Design the thumb button that tells an electronic pipette to draw or dispense: it moves 2 mm down, returns by a spring, and must take a 20 N press on its own stop. It slides in a socket of 8.3 mm bore and 4.3 mm depth; measured from the socket's floor, a central guide 4.6 mm across rises to 9.3 mm, a rib 1.4 mm wide stands against the socket's wall to 3.3 mm, a spring 5.7 mm outside is to be 11.5 mm long at rest, and the 2.5 mm steel pin that works the switch ends at 15.5 mm, its top 4 mm free for fixing. Gloved thumbs use it all day, it is wiped with 70% ethanol, and 10,000 are needed a year.

Acetal slides well in the socket and grips a pressed-in pin, and it moulds in one shot, parted round the head's widest line.

- The hollow stem is 8 mm across at the head and ends 2 mm above the socket's floor, so its skirt is the stop. On about 17 mm² of skirt, 20 N gives 1.2 MPa.
- Its 6.1 mm bore clears the guide and holds the spring, whose upper end bears on the bore's roof.
- The pin is pressed into a 2.44 mm hole, 4 mm deep, down to the floor. That fixes the distance from skirt to switch without adjustment.
- A 1.65 mm slot in the skirt takes the rib. It is engaged by 1.3 mm even at rest, so the oval head cannot turn.
- The head is about 21 x 16 mm, with a hollow of 24 mm radius for the thumb. At its lowest, 1.5 mm remains above the pin.

The part in CadQuery (millimetres):

```python
"""Plunger button, at rest. Heights are the pipette's: the socket's floor is at 139.7, and its underside, from which the pin's length counts, at 138.2."""

from math import radians, tan
import cadquery as cq

DRAFT = 0.6
DECK_Z = 138.2
STEM_D = 8
SOCKET_Z = (DECK_Z, 139.7, 144)
TRIGGER_TRAVEL = 2
THUMB = [(150, 4, 4), (151.8, 4.6, 4.4), (153.4, 6.8, 5.8), (154.6, 9.5, 7.3), (156, 10.3, 8), (157.5, 9.8, 7.5), (158.6, 8.5, 6.3)]  # height, half axes
HOLLOW_Z, HOLLOW_R = 156.7, 24  # the thumb's hollow
PIN_D = 2.5
PIN_L = 17
PIN_GRIP = 4
STEM_ROOF, STEM_BORE = SOCKET_Z[0] + PIN_L - PIN_GRIP, 6.1
STEM_KEY = (1.4, 143)


def pin(at, way, d, length, draft=DRAFT):
    """A round boss or hole, d across at its start; it narrows by the draft, or widens if that is negative."""
    at, way = cq.Vector(*at), cq.Vector(*way)
    if draft:
        return cq.Solid.makeCone(d / 2, d / 2 - length * tan(radians(draft)), length, at, way)
    return cq.Solid.makeCylinder(d / 2, length, at, way)


UP = (0, 0, 1)
DOWN = (0, 0, -1)

bottom = SOCKET_Z[1] + TRIGGER_TRAVEL

sections = []
for z, a, b in THUMB:
    level = cq.Workplane("XY", origin=(0, 0, z))
    sections.append((level.ellipse(a, b) if a > b else level.circle(a)).val())

hollow = cq.Workplane("XZ", origin=(0, 0, HOLLOW_Z + HOLLOW_R)).circle(HOLLOW_R).extrude(15, both=True)

# slot for the socket's rib
slot = (
    cq.Workplane("XY", origin=(0, 0, bottom))
    .center(0, STEM_D / 2)
    .rect(STEM_KEY[0] + 0.25, STEM_D)
    .extrude(STEM_KEY[1] + TRIGGER_TRAVEL + 0.2 - bottom, taper=DRAFT)
)

button = (
    cq.Workplane(obj=cq.Solid.makeLoft(sections))
    .union(cq.Workplane(obj=pin((0, 0, THUMB[0][0]), DOWN, STEM_D, THUMB[0][0] - bottom)))
    .cut(hollow)
    .cut(cq.Workplane(obj=pin((0, 0, bottom), UP, STEM_BORE, STEM_ROOF - bottom)))
    .cut(cq.Workplane(obj=pin((0, 0, STEM_ROOF), UP, PIN_D - 0.06, PIN_GRIP, 0)))  # the pin is pressed in to the floor
    .cut(slot)
)

result = button
```
